- Carries a servo motor's rotor and drives the machine: 55 N m peak, 1,500 rpm.
- Datum: the motor's flange face x = 0, rearward positive.
- Output: plain 35 h6, from x = -79 to -3. Load 1,600 N radial at x = -39.5, and 800 N axial either way.
- Lip seal for a 40 mm shaft, x = -3 to 5; oil outside.
- Front bearing 40 × 80 × 18, x = 10 to 28, locates the shaft and is fitted from the front.
- Rear bearing 30 × 62 × 16, x = 226 to 242, fitted from the rear.
- Rotor core: bore 49.95, x = 73 to 188, with an 8 × 7 × 90 key. A 6 mm balance ring of 48 bore is pressed on at each end.
- Encoder hub: bore 10, from x = 249, held by a central M5 screw and clocked to the key by a 3 mm pin at x = 252.
- 3,000 a year.

Diameters rise from both ends to the 50 mm core seat, so every fitted part slides on from its own side. The shaft is turned from C45 bar, 350 mm long; the seal track is hardened and the fitted diameters are ground. Grinding needs a centre at each end. At the rear, a straight-mouthed M5 hole would give the grinder's centre only an edge to run on, so its mouth has a 60° countersink, 7 mm across.

The front bearing sits between a 47 mm shoulder and a circlip, which take thrust both ways. The circlip's groove, 37.5 across, is the critical section: 1,600 N × 49.5 mm over 5,177 mm³ gives 15 MPa of bending, and the peak torque, 55 N m over 10,354 mm³, gives 5 MPa of shear. Together they make 18 MPa, low for C45 even with a notch factor of three.

Bearing seats are 0.01 mm over nominal. The seal track is 39.96, so the bearing passes without scoring it. Ring seats are 48.08, a heavy press: 0.08 mm of grip, where H7/s6 gives 0.059 at most.

The keyseat is 4 deep and 7.97 wide, so the key stays tight. The pin hole in the 9.98 mm stub lies in line with it. The M5 thread ends 12 deep, of which the countersink takes the first 1.7 and leaves 10.3, and its drilling stops short of the pin.

The model, in FreeCAD:

```python
"""Shaft. It lies along Z: z here is the brief's x, from the same flange face. The keyseat and the pin hole face +X."""

from math import hypot, radians, tan
import FreeCAD as App
import Part
from FreeCAD import Vector

PILOT_H = 3
DOWEL_D = 3
DOWEL_L = 8
STACK_AT, SHEET, SHEETS = 73, 0.5, 230
STACK_L = SHEET * SHEETS
STACK_END_AT = STACK_AT + STACK_L
KEY_H = 7
KEY_L = 90
KEY_SINK = 4
KEYSEAT_W = 7.97
RING_BORE = 48
RING_T = 6
END_D, END_L, CENTRE_D, END_CHAMFER = 35, 79, 5.5, 0.6
FRONT_BEARING, FRONT_BEARING_AT = (40, 80, 18), 10  # 6208
REAR_BEARING, REAR_BEARING_AT = (30, 62, 16), 226  # 6206
BEARING_GRIP = 0.01
RING_GRIP = 0.08
SEAL_TRACK_D = 39.96  # h9: the bearing passes without scoring it
FRONT_NECK_D, CORE_SEAT_D, REAR_NECK_D, TAIL_D = 47, 50, 38, 26
STUB_D, STUB_AT, STUB_L, STUB_THREAD = 9.98, 249, 22, 12
STUB_CENTRE_D = 7  # the rear centre for grinding, in the mouth of the M5 hole
INDEX_PIN_AT, INDEX_PIN_TIP, INDEX_PIN_HOLE = 252, 7, DOWEL_D - 0.02  # in line with the key: it clocks the encoder's hub to the magnets
CLIP_GROOVE_D = 37.5
CLIP_GROOVE_W = 1.85
PITCH = {3: 0.5, 4: 0.7, 5: 0.8, 6: 1, 8: 1.25, 20: 1.5}
TAP_DRILL = {3: 2.5, 4: 3.3, 5: 4.2, 6: 5, 8: 6.8, 20: 18.5}


def chamfered(points):
    """Corners (r, z), or (r, z, chamfer), as a plain list of points."""
    out = []
    for before, (r, z, *c), after in zip([points[-1], *points], points, [*points[1:], points[0]]):
        for other in (before, after) if c else ():
            k = c[0] / hypot(other[0] - r, other[1] - z)
            out.append((r + (other[0] - r) * k, z + (other[1] - z) * k))
        if not c:
            out.append((r, z))
    return out


def section(points):
    """The half section of a round piece."""
    corners = [Vector(r, 0, z) for r, z in chamfered(points)]
    return Part.Face(Part.makePolygon([*corners, corners[0]]))


def drill_depth(size, thread):
    return thread + 2 * PITCH[size]


def drilled(d, depth, mouth=None):
    """A blind hole below z = 0 that ends in the drill's point; mouth: (diameter, depth) of its thread."""
    top = [(mouth[0] / 2, 0), (mouth[0] / 2, -mouth[1]), (d / 2, -mouth[1])] if mouth else [(d / 2, 0)]
    profile = section([(0, 0), *top, (d / 2, -depth), (0, -depth - d / 2 / tan(radians(59)))])
    return profile.revolve(Vector(0, 0, 0), Vector(0, 0, 1), 360)


def tapped(size, thread):
    return drilled(TAP_DRILL[size], drill_depth(size, thread), (size, thread))


FRONT_SHOULDER_AT = FRONT_BEARING_AT + FRONT_BEARING[2]
SHAFT_END_AT = STUB_AT + STUB_L
KEY_AT = STACK_AT + STACK_L / 2
INDEX_PIN_DEPTH = STUB_D / 2 - INDEX_PIN_TIP + DOWEL_L + 0.5
SHAFT_STEPS = [(END_D, -PILOT_H), (SEAL_TRACK_D, FRONT_BEARING_AT), (FRONT_BEARING[0] + BEARING_GRIP, FRONT_SHOULDER_AT),
               (FRONT_NECK_D, STACK_AT - RING_T - 1), (RING_BORE + RING_GRIP, STACK_AT),
               (CORE_SEAT_D, STACK_END_AT), (RING_BORE + RING_GRIP, STACK_END_AT + RING_T + 1), (REAR_NECK_D, REAR_BEARING_AT),
               (REAR_BEARING[0] + BEARING_GRIP, REAR_BEARING_AT + REAR_BEARING[2] + 1), (TAIL_D, STUB_AT), (STUB_D, SHAFT_END_AT)]


def shaft_profile():
    points = [(0, -END_L), (END_D / 2, -END_L, END_CHAMFER)]
    for (d, z), (next_d, _) in zip(SHAFT_STEPS, [*SHAFT_STEPS[1:], (0, 0)]):
        edge = min(0.8, abs(next_d - d) / 6)
        if 0 < next_d - d < 1.5:  # a lead-in for pressing
            points += [(d / 2, z - 1.5), (next_d / 2, z)]
        else:
            points += [(d / 2, z), (next_d / 2, z, edge)] if next_d > d else [(d / 2, z, edge), (next_d / 2, z)]
    return points


def keyseat():
    x, r = CORE_SEAT_D / 2 - KEY_SINK, KEYSEAT_W / 2
    half = (KEY_L + 0.2) / 2
    low, high = KEY_AT - half + r, KEY_AT + half - r
    a, b = Vector(x, -r, low), Vector(x, r, low)
    c, d = Vector(x, r, high), Vector(x, -r, high)
    outline = Part.Wire([
        Part.Arc(a, Vector(x, 0, low - r), b).toShape(),
        Part.LineSegment(b, c).toShape(),
        Part.Arc(c, Vector(x, 0, high + r), d).toShape(),
        Part.LineSegment(d, a).toShape(),
    ])
    return Part.Face(outline).extrude(Vector(KEY_H, 0, 0))


thread, pin = tapped(5, STUB_THREAD), drilled(INDEX_PIN_HOLE, INDEX_PIN_DEPTH)
shaft = section(shaft_profile()).revolve(Vector(0, 0, 0), Vector(0, 0, 1), 360)

groove_at = Vector(0, 0, FRONT_BEARING_AT - CLIP_GROOVE_W)
groove = Part.makeCylinder(FRONT_BEARING[0], CLIP_GROOVE_W, groove_at)
groove = groove.cut(Part.makeCylinder(CLIP_GROOVE_D / 2, CLIP_GROOVE_W, groove_at))
shaft = shaft.cut(groove)

shaft = shaft.cut(keyseat())
shaft = shaft.cut(Part.makeCone(CENTRE_D / 2, 0, CENTRE_D / 2 / tan(radians(30)), Vector(0, 0, -END_L)))
shaft = shaft.cut(thread.translated(Vector(0, 0, SHAFT_END_AT)))
shaft = shaft.cut(Part.makeCone(STUB_CENTRE_D / 2, 0, STUB_CENTRE_D / 2 / tan(radians(30)),
                                Vector(0, 0, SHAFT_END_AT), Vector(0, 0, -1)))
pin_place = App.Placement(Vector(STUB_D / 2, 0, INDEX_PIN_AT), App.Rotation(Vector(0, 1, 0), 90))
shaft = shaft.cut(pin.transformed(pin_place.toMatrix()))

result = shaft.removeSplitter()
Part.show(result)
```
